- Needed: the spinning top of a flat drone motor, which joins magnet ring, shaft and propeller. Depths are from the propeller's seat, downward.
- Propeller: 24 mm seat; four M3 holes on a 12 mm circle. Only two are used at a time, by screws that go 5.5 mm in.
- Shaft: its 5.03 mm seat enters from below, up to a collar at 6.5 mm. Its 4 mm stub stands out above the propeller's seat and centres the propeller.
- Magnet ring: steel, 54.6 mm bore and 57 mm outside; its top edge is at 7.5 mm. The magnets inside it begin at 8.8 mm.
- Fixed parts underneath: a spindle 17 mm across up to 7.5 mm, and coils up to 7.3 mm between radii 15 and 24.
- Loads: 30 N of lift and 0.7 N m of torque, up to 6,000 rpm. It must run true, and let cooling air through.
- Yearly need: 1,800.

Torque comes from the ring at the rim and leaves through two screws at 6 mm radius: 0.7 / (2 x 0.006) = 58 N on each. So the metal belongs in the middle, and the rest can be thin. I turn the cap from 6061-T6 on a chucking stub, slit and tap it on that stub, then hollow it.

The hub is 18 mm across and 6.5 mm thick, which gives the screws their 5.5 mm and the shaft a long press fit in a 5.00 mm bore. It ends 1 mm above the fixed spindle. Outside it the roof is 1.4 mm thick and clears the coils by over 4 mm.

A spigot of 54.56 mm enters the ring by 1.3 mm, with 0.02 mm all round for adhesive, and centres it. The rim above is 58 mm across and covers the ring's edge. Two rows of eight sawn slits cut through the 2.8 mm wall for air.

The part in CadQuery (millimetres):

```python
"""Motor cap. z runs up from the motor's foot; the propeller's seat is at z = 27.5."""

import cadquery as cq

MOTOR_D = 58
BEARING_BORE = 5
RING_BORE = 54.6
CAP_Z = 20
CAP_TOP = 26
CAP_SPIGOT, CAP_INSIDE, CAP_ROOF, CAP_HUB_D, CAP_HUB_Z = 18.7, 52.4, 24.6, 18, 21
SEAT_D = 24
SEAT_Z = 27.5
PROP_BOLT_R = 6
GLUE_GAP = 0.02
VENTS, VENT_W, VENT_CUTTER = 8, 0.9, 25
CAP_VENTS = ((21.2, 23.2), 4.5)


def spun(profile):
    """A solid of revolution about z through corners (radius, z)."""
    return cq.Workplane("XZ").polyline(profile).close().revolve(360, (0, 0), (0, 1))


def vents(z, depth, count=VENTS):
    """A row of sawn cooling slits round the motor."""
    return (
        cq.Workplane("XY", origin=(0, 0, z))
        .polarArray(MOTOR_D / 2 + VENT_CUTTER / 2 - depth, 0, 360, count)
        .circle(VENT_CUTTER / 2)
        .extrude(VENT_W)
    )


def cap_outside():
    spigot, rim, seat = RING_BORE / 2 - GLUE_GAP, MOTOR_D / 2, SEAT_D / 2
    return [
        (spigot - 0.3, CAP_SPIGOT),
        (spigot, CAP_SPIGOT + 0.3),
        (spigot, CAP_Z),
        (rim, CAP_Z),
        (rim, CAP_TOP - 0.6),
        (rim - 0.6, CAP_TOP),
        (seat, CAP_TOP),
        (seat, SEAT_Z - 0.4),
        (seat - 0.4, SEAT_Z),
    ]


bore = BEARING_BORE / 2
cap = spun([
    *cap_outside(),
    (bore, SEAT_Z),
    (bore, CAP_HUB_Z + 0.3),
    (bore + 0.3, CAP_HUB_Z),
    (CAP_HUB_D / 2, CAP_HUB_Z),
    (CAP_HUB_D / 2, CAP_ROOF),
    (CAP_INSIDE / 2, CAP_ROOF),
    (CAP_INSIDE / 2, CAP_SPIGOT),
])

rows, depth = CAP_VENTS
for z in rows:
    cap = cap.cut(vents(z, depth))

cap = (
    cap.faces(">Z")
    .workplane(origin=(0, 0, SEAT_Z))
    .polarArray(PROP_BOLT_R, 0, 360, 4)
    .hole(3)  # M3
)

result = cap
```
